Each side cover of an outdoor robot has an opening near its front that needs a pane. It should look dark and glossy, hide the hardware behind it and keep spray out.

The cover is painted ABS, 2.5 mm thick and flat there. In millimetres, rearward and up from the robot's datum, the opening's corners are (-60, 353), (-89, 329), (-64, 284), (2, 288) and (8, 311), each rounded to 4 mm. The left and right openings are mirror images. Nothing stands within 10 mm behind, and the pane may stand up to 1 mm proud.

It sees sun, rain, -10 to 40 °C, and now and then a hand that presses with 50 N. There is no room for a frame or for screws. Both sides together make 200 a year.

Tinted acrylic gives a dark, glossy face without paint and stands up to sunlight. It also grows nearly as ABS does. Over the 97 mm length and 50 K the two differ by about 97 × 50 × 0.00002 = 0.1 mm, which a thin bond can take.

The pane repeats the opening, drawn in by 0.2 mm all round for adhesive. It is bonded by its edge, so no frame or screw is needed. At 3 mm it is thicker than the cover's wall: the whole 2.5 mm edge of the opening is bonded, and the pane stands 0.5 mm proud with its back flush.

The edge is about 250 mm long. A 50 N push shears the bond with 50/(250 × 2.5) = 0.08 MPa.

Laser cutting leaves a clean edge and needs no tool. It also leaves stress in that edge, which can craze where adhesive wets it, so the panes are annealed at 80 °C for about three hours and cooled slowly before they are bonded. The pane is flat and has no front or back, so one shape turned over fits both sides.

CAD program (OpenSCAD, mm):

```openscad
// Front window.

$fn = 96;

front_window = [[-60, 353], [-89, 329], [-64, 284], [2, 288], [8, 311]];
window_t = 3;
window_r = 4;
window_bond = 0.2;

// A polygon with rounded corners, drawn in by inset.
module outline(points, radius, inset) {
    offset(r = radius - inset)
        offset(delta = -radius)
            polygon(points);
}

linear_extrude(height = window_t)
    outline(front_window, window_r, window_bond);
```
